A laser rangefinder spins on top of our robot vacuum and needs a guard that it can see through. Heights are from the floor, the rest from the spinning axis.

The spinning head is 60 across and its top is at 94. Its beam leaves at 87, through a lens 8 high. The guard stands on a deck at height 77, in a round opening of 74.8 whose collar ends at 83. The deck has three clearance holes for 2.2 screws from below, on a radius of 34: one straight to the rear, the others 120° either side. Nothing may stand higher than 100.

The robot's open lid leans on the guard's rear edge at a height of about 95. A careless push on the lid puts 123 N there, toward the front. We make 100,000 a year.

The beam needs a clear band from 83 to 91, so the guard is a roof on three thin legs. The roof's edge comes down only to 92. Its top is at 98 and it is 2.5 thick, which leaves 1.5 over the spinning head.

Each leg is 6 wide at radius 34 and hides 6/34 rad, about 10° of the view. With one leg at the rear, the view straight ahead stays open. The legs are 5.2 deep and clear the head by 1.4.

The lid's push gives 41 N a leg over about 18.5 mm. If both ends are held, the bending is 380 N mm on roughly 14 mm³, or 27 MPa. A foot that rocks on its screw would double that, close to the limit, so I choose polycarbonate and want this tested.

A rocking foot puts the most bending at the roof, where a leg is thickest: 760 N mm on about 18.5 mm³, or 41 MPa. A sharp corner there can double this to 82 MPa, well over the 60 or so at which polycarbonate yields, and polycarbonate cracks from such notches. So each leg is rounded by 1 mm into the underside of the roof and into its lower edge. That leaves about 1.5 times the stress, or 61 MPa: still at the limit, so the test stays. The rounded corners clear the head by the same 1.4 and end above the beam's band.

Roof and legs are one injection moulding that opens straight up and down. The screws cut their own thread in 9 mm deep holes in the legs.

The model, in CadQuery:

```python
"""Turret cage."""

import math
import cadquery as cq

WALL = 2.5
LEAST_DRAFT = 0.6
COVE = 1.0  # radius of inside corners
SMALL_PILOT = 1.7
LEAD_IN = 0.3
DECK_TOP = 77
TURRET_R, TURRET_TOP, LEG_R, LEG_ANGLES = 37, 98, 34, (90, 210, 330)


def lean(height, draft=LEAST_DRAFT):
    return height * math.tan(math.radians(draft))


def turned(profile, at=(0, 0)):
    """A profile of (radius, z), revolved about an upright axis."""
    return (
        cq.Workplane("XZ", origin=(*at, 0))
        .polyline(profile)
        .close()
        .revolve(360, (0, 0, 0), (0, 1, 0))
    )


def column(width, depth, r, z0, z1):
    """A rounded leg from z0 down to z1; it narrows on the way by the draft."""
    section = cq.Sketch().rect(width, depth).vertices().fillet(r)
    return (
        cq.Workplane("XY", origin=(LEG_R, 0, z0))
        .placeSketch(section)
        .extrude(z1 - z0, taper=LEAST_DRAFT)
    )


eave = TURRET_TOP - 6
under = TURRET_TOP - WALL

# a slightly slimmer leg is rounded into thin plates inside the roof's edge and top, and trimmed to the roof
leg = column(5.16, 5.96, 2.38, under + 0.2, DECK_TOP)
for z in (eave, under):
    plate = cq.Workplane("XY", origin=(LEG_R, 0, z + 0.02)).box(9, 10, 0.2, centered=(True, True, False))
    leg = (
        leg.union(plate)
        .edges(cq.selectors.BoxSelector((LEG_R - 4, -4, z + 0.01), (LEG_R + 4, 4, z + 0.03)))
        .fillet(COVE)
    )
inner, outer = TURRET_R - 1.7, TURRET_R - 0.2
leg = leg.intersect(
    turned([
        (0, under - COVE),
        (inner, under - COVE),
        (inner, eave - COVE),
        (outer, eave - COVE),
        (outer, TURRET_TOP),
        (0, TURRET_TOP),
    ])
)
# the leg itself
leg = leg.union(column(5.2, 6, 2.4, under + 0.2, DECK_TOP))

# tapered hole for a thread-forming screw; it has the size SMALL_PILOT where the thread grips
depth = 9
tip = SMALL_PILOT / 2 - lean(depth - 3)
mouth = tip + lean(depth)
leg = leg.cut(
    turned(
        [
            (0, DECK_TOP),
            (mouth + LEAD_IN, DECK_TOP),
            (mouth, DECK_TOP + LEAD_IN),
            (tip, DECK_TOP + depth),
            (0, DECK_TOP + depth),
        ],
        (LEG_R, 0),
    )
)

cage = (
    turned([
        (0, TURRET_TOP),
        (TURRET_R - 0.15, TURRET_TOP),
        (TURRET_R, eave),
        (TURRET_R - 1.8, eave),
        (TURRET_R - 1.9, under),
        (0, under),
    ])
    .faces(">Z[-2]").edges().fillet(1.2)
    .faces(">Z").edges().fillet(3)
)
for a in LEG_ANGLES:
    cage = cage.union(leg.rotate((0, 0, 0), (0, 0, 1), a))

result = cage
```
